A shaft coupling, 14 mm across, turns at about 8 rev/s under a stage plate where fingers and loose cables can reach it, and needs a cover from below. Take the shaft's axis and the bearing plate's face as datum. The coupling runs from 1 to 19 mm from that face; the heads of the motor's screws begin at 19.5. The stage plate's underside is 6 mm above the axis, recessed over the coupling, with M3 threads 14.5 mm to the left, 5 and 14 mm from the face. A table edge stands 22.5 mm to the left, and nothing may hang lower than the motor, 14 mm below the axis. It carries no load but a touch. Make 150 a year.

Only a touch loads it, so a thin printed shell is enough. PA12 is tough at a 1.6 mm wall, and 150 a year do not pay for a mould.

The shape is a trough, open at the top, where the stage plate closes it. Inside it is 16.6 wide, which leaves 1.3 mm round the coupling. Its lower corners are rounded, so the outside stays compact. The bottom is 9.9 mm below the axis, well above the motor's lowest face.

Along the shaft it runs from 0.4 to 19 mm. That covers the whole coupling and still clears the motor's screw heads by 0.5 mm.

A single flange on the left, 1.6 thick, takes both M3 screws. It ends 19 mm from the axis, 3.5 mm short of the table edge. Printed with the shaft direction upright, the trough is a constant section and its walls build straight up.

The part in OpenSCAD (millimetres):

```openscad
/*
Coupling guard, drawn where it stands in the machine, z up.

The shaft's axis runs along y at x = 91, z = 93; the bearing plate's face is at y = -89, and the coupling lies toward +y from it.
*/

$fn = 96;
eps = 0.01;

CLEARANCE_3 = 3.4;
FOOT_H = 4;
BASE_T = 12;
BASE_TOP = FOOT_H + BASE_T;
LIFT_DOWN = 38;
NEMA11_SIDE = 28;
TABLE_Z = 86;
TABLE_T = 13;
BED_Z = TABLE_Z + TABLE_T;
Y_SCREW_X = 91;
Y_SCREW_Z = BASE_TOP + LIFT_DOWN + 25 + NEMA11_SIDE / 2;
Y_MOTOR_Y = -59;
Y_BEARING_Y = -89;
Y_PLATE_T = 8;
COUPLING_GUARD_R = 8.3;
COUPLING_GUARD_T = 1.6;
COUPLING_GUARD_SCREWS = [[76.5, -75], [76.5, -84]];

low = Y_PLATE_T - Y_MOTOR_Y + 3;
high = -Y_BEARING_Y - 0.4;
inner = COUPLING_GUARD_R;
outer = COUPLING_GUARD_R + COUPLING_GUARD_T;

// A U outline around the shaft, its bottom corners rounded by r - 2, flat at the top.
module trough(r, top = BED_Z) {
    hull() {
        for (side = [-1, 1])
            translate([Y_SCREW_X + side * 2, Y_SCREW_Z - 2])
                circle(r - 2);
        translate([Y_SCREW_X - r, Y_SCREW_Z - 2])
            square([2 * r, top - Y_SCREW_Z + 2]);
    }
}

module profile() {
    flange_x = COUPLING_GUARD_SCREWS[0][0] - 4.5;
    difference() {
        union() {
            trough(outer);
            translate([flange_x, BED_Z - COUPLING_GUARD_T])
                square([Y_SCREW_X - flange_x, COUPLING_GUARD_T]);
        }
        trough(inner, BED_Z + eps);
    }
}

difference() {
    rotate([90, 0, 0])
        translate([0, 0, low])
            linear_extrude(high - low)
                profile();

    for (p = COUPLING_GUARD_SCREWS)
        translate([p[0], p[1], BED_Z - COUPLING_GUARD_T - eps])
            cylinder(d = CLEARANCE_3, h = COUPLING_GUARD_T + 2 * eps);
}
```
